Wires for a robot's wrist pass through the middle of a hollow reducer whose input shaft spins at up to 1,400 rpm, and this part shields them from it. Measure from the reducer's output face, positive towards the input. The part is carried by a steel flange that turns with the forearm and has a 27 mm bore from -13 to 0 mm; it is fitted from the forearm's side. The spinning bore is 29 mm and, with its pulley, ends at 66 mm. Beyond that a guard disc with a 26.1 mm bore, 12 mm long, has to be carried. Plugs 20.1 mm over their corners must pass through. 300 are wanted a year.

The plugs set the inside: 22 mm passes 20.1 mm with room to turn them. The guard sets the outside at 26 mm, which leaves a 2 mm wall and 1.5 mm of air to the spinning bore.

The tube is turned from C45 and blackened. Steel keeps so thin a wall stiff over a long free length, and it takes the guard's clamping without denting much.

Its root is thicker, just under 27 mm across, and is glued into the flange's bore over 12 mm. A 30 mm collar, 2 mm thick, stops it against the flange's front, so the length inside is right without a gauge. Past the flange it steps down to 26 mm.

The stem ends at 81 mm. That puts the 12 mm guard at 69 mm, 3 mm clear of the pulley. Both mouths have 0.8 mm chamfers, so the wires don't lie on a sharp edge.

The model, in build123d:

```python
"""Roll tube."""

import math
from build123d import *

LEAD = 0.5  # lead-in chamfer of seats and spigots
SLIP = 0.04  # a spigot is this much under its seat
HERE = Location()


def outline(points):
    """A face through corners (u, v), or (u, v, radius) where the corner is rounded."""
    turns = []
    for k, point in enumerate(points):
        here, before, after = (Vector(*p[:2]) for p in (point, points[k - 1], points[(k + 1) % len(points)]))
        if len(point) > 2 and point[2]:
            a, b = (before - here).normalized(), (after - here).normalized()
            half = math.acos(a.dot(b)) / 2
            run = point[2] / math.tan(half)
            turns.append([here + a * run, here + (a + b).normalized() * point[2] * (1 / math.sin(half) - 1), here + b * run])
        else:
            turns.append([here])
    edges = []
    for turn, following in zip(turns, turns[1:] + turns[:1]):
        if len(turn) > 1:
            edges.append(Edge.make_three_point_arc(*turn))
        if (following[0] - turn[-1]).length > 1e-6:
            edges.append(Edge.make_line(turn[-1], following[0]))
    face = Face(Wire(edges))
    return face if face.normal_at().Z > 0 else outline(points[::-1])


def turned(profile, at=HERE, mode=Mode.ADD):
    """Revolves (radius, height) corners about the work plane's normal."""
    revolve(at * Rot(90, 0, 0) * outline(profile), Axis(at.position, Plane(at).z_dir), mode=mode)


def rim(r, z0, z1, c=LEAD):
    """Profile corners up the outside of a round, chamfered at both ends."""
    return [(r - c, z0), (r, z0 + c), (r, z1 - c), (r - c, z1)]


def throat(r, z1, z0, c=LEAD):
    """Profile corners down a bore, chamfered at both ends."""
    return [(r + c, z1), (r, z1 - c), (r, z0 + c), (r + c, z0)]


ROLL_DISC = 10  # thickness of the roll flange
ROLL_TUBE_OD, ROLL_STEM, ROLL_TUBE_ID, ROLL_TUBE_END, ROLL_SPIGOT = 27, 26, 22, 81, 3
ROLL_NOSE = -ROLL_DISC - ROLL_SPIGOT
ROLL_TUBE = [*rim(15, ROLL_NOSE - 2, ROLL_NOSE)[:2], (15, ROLL_NOSE), ((ROLL_TUBE_OD - SLIP) / 2, ROLL_NOSE), ((ROLL_TUBE_OD - SLIP) / 2, -1), (ROLL_STEM / 2, 1), *rim(ROLL_STEM / 2, 0, ROLL_TUBE_END)[2:],
             *throat(ROLL_TUBE_ID / 2, ROLL_TUBE_END, ROLL_NOSE - 2, 0.8)]

with BuildPart() as tube:
    turned(ROLL_TUBE)

result = tube.part
```
